- Job: keep the winding off the connection end of a 12-tooth motor core, and guide the wires that cross from coil to coil.
- Datum: steel end face and motor axis, angles from a tooth. Core: 120 mm outside, 80 mm bore, 7 mm teeth every 30°.
- Holes for location: three of 3 mm, at 60°, 180° and 300° on a 110 mm circle.
- Slot films, 0.25 mm thick, stand up to 1.7 mm above the steel and must be held down.
- Coils: 1 mm wire, 6 mm along the tooth, 3 mm deep, centred 46.7 mm from the axis.
- Crossing wires: nine levels, 5 to 13.8 mm up, outside 54 mm radius; up to twelve press inward at one tooth, each wound at 35 N.
- Keep clear: the bore, steel outside 118 mm diameter, a 3 mm needle at each slot opening, and a nest key 3.5 mm wide and 3 mm deep at 240°.
- 130 °C, live wire; 50,000 yearly.

One moulding does it all, in flame-retardant, glass-filled PBT for heat and stiffness.

Saddles 8 mm wide and 3.5 mm high, with 1.5 mm corner radii, carry the wire 0.5 mm clear of the tooth's sides. Their plate overhangs each slot by 0.5 mm, and this ledge, 1.7 mm up, stops the film.

Inner flanges 8 mm high keep the coils out of the bore and stand 0.4 mm behind it. Outer walls reach 17 mm, above the top wire level. They are 3.2 mm thick at the base: twelve wires at full pull would bend them at roughly 100 N/mm², so creep must be tested.

The mould parts at the ledges and needs no slides. Draft is about 1° above and 5° below, where it guides the film in.

The pegs have six crush ribs, 3.08 mm across, to take up hole tolerance. They fit three ways round, so the rim has three notches and one always clears the key.

The model, in CadQuery:

```python
"""Upper insulator."""

from math import cos, radians, sin, tan
import cadquery as cq

TEETH = 12
PITCH = 360 / TEETH
STEM = 7
SLOT_FRONT = 42.6  # back of the shoes, measured along the slot
SLOT_BACK = 50.3  # inside of the yoke, measured along the tooth
SLOT_OPENING = 4.3
SLOT_CORNER_R, SLOT_BACK_R, SHOE_TIP_R = 0.75, 30, 0.5
PEGS, PEG_CIRCLE, PEG_ANGLE, PEG_HOLE = 3, 110, 2 * PITCH, 3  # the insulators are pressed into these holes
FILM = 0.25
LINER_PROUD = 1.5  # creepage past each end of the steel
NEEDLE_WAY = SLOT_OPENING - 2 * FILM  # for a needle 3 wide
RIM_D = 118
PLATE, PLATE_DRAFT, SADDLE_R = 3.5, 1, 1.5
LEDGE = 0.5  # the plate overhangs each slot: it carries the wire clear of steel and film, and traps the liner
LEDGE_H = LINER_PROUD + 0.2  # the liner's end play takes up the scatter of the stack
LINER_PLAY, LEAD_IN = 0.15, 5  # the rebate under the ledge flares to find the liner's end
FLANGE_R, FLANGE_T, FLANGE_W, FLANGE_H, FLANGE_DRAFT = 41.5, 2.2, 17.4, 8, 0.75
WALL_R, WALL_T, WALL_W, WALL_H, WALL_DRAFT = 52.4, 3.2, 18, 17, 1.25
GUIDE_CORNER_R, EDGE_R = 1, 0.5
NOTCHES, NOTCH_W, NOTCH_DEPTH, NOTCH_FLANK, NOTCH_R = 3, 5, 4, 18, 1.2
PEG_D, PEG_H, PEG_TIP_D, PEG_TAPER = PEG_HOLE - 0.3, 5, 2.2, 20
RIBS, RIB_W, OVER_RIBS = 6, 0.4, PEG_HOLE + 0.08  # crush ribs on each peg
COIL_R = 46.7


def slot_corners(inset=0):
    """A slot that lies along x: shoe, tooth root, middle of the yoke, tooth root, shoe."""
    half = radians(PITCH / 2)
    side, front, back = STEM / 2 + inset, SLOT_FRONT + inset, SLOT_BACK - inset
    shoe_y = front * tan(half) - side / cos(half)
    root_x, root_y = back * cos(half) + side * sin(half), back * sin(half) - side * cos(half)
    return [(front, -shoe_y), (root_x, -root_y), (back / cos(half), 0), (root_x, root_y), (front, shoe_y)]


def slot_outline(inset=0):
    corners = slot_corners(inset)
    return (
        cq.Sketch()
        .polygon([*corners, corners[0]])
        .vertices("not >X")
        .fillet(SLOT_CORNER_R - inset)
        .reset()
        .vertices(">X")
        .fillet(SLOT_BACK_R - inset)
        .reset()
    )


def open_slot(inset=0):
    """The slot with its opening to the bore."""
    front = SLOT_FRONT + inset
    opening = max(SLOT_OPENING - 2 * inset, NEEDLE_WAY)
    return (
        slot_outline(inset)
        .push([(0.75 * COIL_R, 0)])
        .rect(COIL_R / 2, opening)
        .reset()
        .clean()
        .vertices(cq.selectors.BoxSelector((front - 0.1, -opening, -1), (front + 0.1, opening, 1)))
        .fillet(SHOE_TIP_R + inset)
        .reset()
    )


def rim_outline(inset=0):
    """The rim; one notch clears the nest's key, whichever way the pegs go in."""
    flank = radians(NOTCH_FLANK)
    depth = NOTCH_DEPTH + inset
    floor = NOTCH_W / 2 + inset / cos(flank) - depth * tan(flank)
    mouth = floor + 2 * depth * tan(flank)  # runs out past the rim
    notch = [(-depth, -floor), (depth, -mouth), (depth, mouth), (-depth, floor), (-depth, -floor)]
    middle = RIM_D / 2 - NOTCH_DEPTH / 2
    return (
        cq.Sketch()
        .circle(RIM_D / 2 - inset)
        .parray(RIM_D / 2, 0, 360, NOTCHES)
        .polygon(notch, mode="s")
        .reset()
        .vertices()
        .filter(lambda v: v.Center().Length > middle)
        .fillet(NOTCH_R - inset)
        .reset()
        .vertices()
        .filter(lambda v: v.Center().Length < middle)
        .fillet(NOTCH_R + inset)
        .reset()
    )


def drafted(outline, inset, height, angle):
    """An outline drawn up or down from the underside of the ledges, with its inset growing by the draft."""
    end = outline(inset + abs(height) * tan(radians(angle)))
    return (
        cq.Workplane()
        .placeSketch(outline(inset), end.moved(cq.Location(cq.Vector(0, 0, height))))
        .loft(ruled=True)
        .translate((0, 0, LEDGE_H))
    )


def around(body, radius=0, count=TEETH, start=0):
    """Copies of a body, spaced evenly about the axis."""
    return (
        cq.Workplane()
        .polarArray(radius, start, 360, count)
        .eachpoint(lambda loc: body.val().moved(loc))
    )


def coil_guide(radius, thickness, width, height, draft_angle):
    """A curved, drafted wall across the tooth, rounded wherever wire can touch it."""

    def foot(inset):
        return (
            cq.Sketch()
            .circle(radius + thickness / 2 - inset)
            .circle(radius - thickness / 2 + inset, mode="s")
            .push([(0, RIM_D / 2)])
            .rect(width - 2 * inset, RIM_D, mode="i")
            .reset()
            .vertices()
            .fillet(GUIDE_CORNER_R - inset)
            .reset()
        )

    guide = drafted(foot, 0, height - LEDGE_H, draft_angle)
    return guide.faces(">Z").edges().fillet(EDGE_R).rotate((0, 0, 0), (0, 0, 1), -90)


def ribbed_peg():
    ribs = cq.Workplane().polarArray(PEG_D / 2, 0, 360, RIBS).rect(PEG_D / 2, RIB_W).extrude(-PEG_H)
    tip = cq.Solid.makeCone(
        PEG_TIP_D / 2, PEG_TIP_D / 2 + PEG_H * tan(radians(PEG_TAPER)), PEG_H, cq.Vector(0, 0, -PEG_H)
    )
    return (
        cq.Workplane()
        .circle(PEG_D / 2)
        .extrude(-PEG_H)
        .union(ribs)
        .intersect(cq.Workplane().circle(OVER_RIBS / 2).extrude(-PEG_H))
        .intersect(cq.Workplane(obj=tip))
    )


flange = coil_guide(FLANGE_R, FLANGE_T, FLANGE_W, FLANGE_H, FLANGE_DRAFT)
wall = coil_guide(WALL_R, WALL_T, WALL_W, WALL_H, WALL_DRAFT)
window = drafted(slot_outline, LEDGE, PLATE - LEDGE_H, -PLATE_DRAFT)
needle_way = cq.Workplane().placeSketch(open_slot(LEDGE)).extrude(FLANGE_H)
rebate = drafted(open_slot, -LINER_PLAY, -LEDGE_H, -LEAD_IN)
peg = ribbed_peg()

# the plate; the saddles lie between its windows
insulator = drafted(rim_outline, 0, PLATE - LEDGE_H, PLATE_DRAFT).cut(around(window, start=PITCH / 2))
saddles = [edge for wire in insulator.faces(">Z").val().innerWires() for edge in wire.Edges()]
insulator = insulator.newObject(saddles).fillet(SADDLE_R)
insulator = insulator.newObject(insulator.faces(">Z").val().outerWire().Edges()).fillet(EDGE_R)

bore = cq.Workplane().circle(FLANGE_R).extrude(FLANGE_H).rotate((0, 0, 0), (0, 0, 1), PITCH / 2)
insulator = insulator.cut(bore).cut(around(needle_way, start=PITCH / 2))

insulator = insulator.union(around(wall))
insulator = (
    insulator.faces()
    .filter(lambda f: f.Center().z > PLATE + EDGE_R)
    .edges()
    .filter(lambda e: e.Center().z < PLATE + EDGE_R)
    .fillet(EDGE_R)  # wall roots
)
insulator = insulator.union(around(flange))

# lies on the steel, between the liners' ends
foot_r = FLANGE_R - FLANGE_T / 2
foot_bore = cq.Workplane(
    obj=cq.Solid.makeCone(foot_r + LEDGE_H * tan(radians(LEAD_IN)), foot_r, LEDGE_H)
).rotate((0, 0, 0), (0, 0, 1), PITCH / 2)
foot = (
    drafted(rim_outline, 0, -LEDGE_H, LEAD_IN)
    .cut(foot_bore)
    .cut(around(rebate, start=PITCH / 2))
)

result = insulator.union(foot).union(around(peg, PEG_CIRCLE / 2, PEGS, PEG_ANGLE))
```
